When power fails, a hardened pin's Ø8.1 collar rises beside a Ø20 motor shaft and must catch this part within 90° of turn and so stop the shaft. It sits between two Ø28 friction washers that clamp it with 85 N and let it slip at about 0.6 N m. The pin's axis is 35 mm from the shaft's, and while the collar is lowered the pin's Ø3.9 neck stands in the part's plane; between the lowered collar's top and the raised collar's upper edge there are 2.2 mm. At worst the collar rises at 3,030 rpm, and the part must survive the blow of its own inertia. Yearly need: 5,000.

At 3,030 rpm whatever the star weighs turns into impact, so it should be light and springy. Four spokes are the fewest that catch within 90°. With them its inertia is about 2.4 × 10⁻⁶ kg m², and at 317 rad/s that is 0.12 J.

One spoke has to absorb this in bending. It tapers from 6.5 mm at the root to 1.6 mm at the tip, so that it bends evenly along its length, and 4 mm radii ease it into the hub. I estimate 1,100 MPa, against a yield of about 1,440 for spring strip at 48 HRC; this needs a test. The flat outline is cut from strip that is already hard, so no later heat treatment can warp it.

The strip is 1.52 mm thick and fits the 2.2 mm layer. The tips end at radius 32.5 mm: 0.55 mm clear of the pin's neck, and 1.55 mm deep in the raised collar's path. The Ø29 hub covers the washers, and its Ø20.2 bore turns freely on the shaft.

The part in build123d (millimetres):

```python
"""Large brake star."""

import math
from functools import cache
from build123d import *

SEAM_GAP = 0.4
CAP_WALL = 2
BULKHEAD, SLEEVE_WALL = 5, 2.5
PLATE, PLATE_PILOT, PLATE_HUB, BRAKE_WAVE, BEARING_WAVE = 3, 1.5, 7.5, 1, 1.6  # rear plate; working heights of the wave springs
CAM_HUB = 4.5
STAR, SPOKE_TIP, SPOKE_FILLET, STAR_GAP = 1.52, 1.6, 4, 0.5
WASHER = 0.75
WASHER_LAND = 4
BRAKE_SHIM = 0.5
PIN_D = 4
PIN_COLLAR = 3
PIN_NECK = 5
PIN_STROKE = 2.5
NOSE = 4
READER = (4, 7, 1.5)
READER_GAP = 0.5
BOARD, BOARD_POST, FLEXURE_POST, FLEXURE = 1.6, 15, 7, 1.21
CLIP_WALL = 0.9


class Size:
    """One size of joint: its named sizes, and the heights along its axis that follow from them."""

    def __init__(self, **sizes):
        vars(self).update(sizes)
        self.r = self.d / 2
        self.face = -self.nose - self.band  # of the output flange
        self.lip = self.band - SEAM_GAP  # length of a port's rim
        self.ring_z = self.face + self.flange
        self.cam_z = self.ring_z + self.ring + CAM_HUB
        self.seat = self.ring_z + self.gear_length
        self.floor = self.seat + BULKHEAD
        self.front_bearing_z = self.seat + 2.5
        self.seal_z = self.front_bearing_z - 1 - self.seal[2]
        self.hub_z = self.front_bearing_z + self.bearing[2]
        self.stack_z = self.hub_z + 1 + self.coil
        self.deck = self.stack_z + self.stack + self.coil + 1 + PLATE_PILOT  # the rear plate's seat
        self.rear_bearing_z = self.deck + PLATE_HUB - 1 - BEARING_WAVE - self.bearing[2]
        self.brake_z = self.deck + PLATE_HUB + 0.5
        self.clip_z = self.brake_z + 2 * WASHER + STAR + BRAKE_WAVE + BRAKE_SHIM
        self.board_z = self.deck + PLATE + BOARD_POST
        self.pin_z = self.board_z + BOARD - NOSE - PIN_STROKE - PIN_NECK - PIN_COLLAR  # under the collar of the brake pin, released
        self.shaft_end = self.board_z - READER[2] - READER_GAP
        self.output_ring_z = self.board_z + BOARD + READER[2] + READER_GAP
        self.flexure_z = self.board_z + BOARD + FLEXURE_POST
        self.tube_top = self.flexure_z + FLEXURE + 1
        self.arch_z = self.top - CAP_WALL - 0.5 - CLIP_WALL - self.tube_bundle / 2  # the bus crosses from its plug to the cable tube
        self.cap_seat = self.flexure_z + FLEXURE + self.cap_post
        self.race_bore = self.teeth_d + 1
        self.star_r = self.pin_r - PIN_D / 2 - STAR_GAP
        self.sleeve_r = self.stator / 2 + SLEEVE_WALL
        self.way_r = (self.sleeve_r + self.r - self.wall) / 2  # wires pass between sleeve and wall
        self.notch_half = 0.09 * self.d
        self.brim_seal = self.race_d + 2
        self.encoder_d = self.end + 10
        self.reader_r = self.encoder_d / 2 - READER[0] / 2


LARGE = Size(name="Large", d=90, nose=56, neck=54, band=10, rim_z=38.5, slant=12, top=55, crown=5.5, blend=8, post_r=37.5, post_m=3, cap_post=12,
             rim=86, socket=79, screws=12, seam_m=4, seam_screw=10, wall=3.2,
             flange=13, gear=17, gear_d=80, gear_pcd=74, gear_length=26.5, gear_m=3, gear_screw=25, brim=2.5, race_d=65,
             ring_d=60, ring=6.5, ring_pcd=54, ring_screw=22, teeth_d=43.2, cam_seat=22,
             stator=60, stack=13, coil=4.5, air_gap_d=43, rotor_bore=33, slots=18, poles=20,
             bearing=(25, 37, 7), bearing_name=6805, seal=(25, 32, 4), end_seal=(20, 26, 4), end=20, bore=16, clip=(19, 1.2),
             tube=12.7, tube_seat=12, tube_bore=10, pin_r=35, plate_d=81.5, board_d=82, flexure_r=17,
             spline_seal=46, spokes=4, spoke_root=6.5, clutch_sheet=0.4,
             plug_notch=(29, 18.5), port_plug=(23.5, 0), plug_r=26.5, port_bundle=4, tube_bundle=4, motor_bundle=2.8)


def corners(points):
    """A closed outline as (point, arc centre or None). A third number breaks a corner: a chamfer, or a radius if negative."""
    out = []
    for before, (x, y, *size), after in zip(points[-1:] + points[:-1], points, points[1:] + points[:1]):
        if not size:
            out.append(((x, y), None))
            continue
        p = Vector(x, y)
        a, b = (Vector(*before[:2]) - p).normalized(), (Vector(*after[:2]) - p).normalized()
        half = math.acos(a.dot(b)) / 2
        leg = size[0] if size[0] > 0 else -size[0] / math.tan(half)
        centre = None if size[0] > 0 else tuple(p + (a + b).normalized() * (leg / math.cos(half)))[:2]
        out += [(tuple(p + a * leg)[:2], None), (tuple(p + b * leg)[:2], centre)]
    return out


def outline(points, plane=Plane.XY):
    """The face inside such an outline."""
    path, edges = corners(points), []
    for (a, _), (b, centre) in zip(path[-1:] + path[:-1], path):
        a, b = Vector(a), Vector(b)
        if centre:
            c = Vector(centre)
            edges.append(Edge.make_three_point_arc(a, c + ((a + b) / 2 - c).normalized() * (a - c).length, b))
        else:
            edges.append(Edge.make_line(a, b))
    face = Face(Wire(edges))
    return plane * (face if face.normal_at().Z > 0 else -face)


@cache
def make_brake_star(j):
    """Few spokes, so that it is light, tapered to bend evenly when one meets the pin. At full speed the large star brings 0.12 J
    of its own: 1100 MPa in the spoke and about 850 in the pin, both of which yield at about 1440."""
    hub = j.end / 2 + WASHER_LAND + 0.5
    with BuildPart() as star:
        with BuildSketch() as flat:
            Circle(hub)
            with PolarLocations(0, j.spokes):
                add(outline([(hub - 1, -j.spoke_root / 2), (j.star_r, -SPOKE_TIP / 2, -0.5), (j.star_r, SPOKE_TIP / 2, -0.5), (hub - 1, j.spoke_root / 2)]))
            fillet([v for v in flat.vertices() if math.hypot(v.X, v.Y) < hub + 0.01], SPOKE_FILLET)
            Circle(j.end / 2 + 0.1, mode=Mode.SUBTRACT)
        extrude(amount=STAR)
    return star.part


result = make_brake_star(LARGE)
```
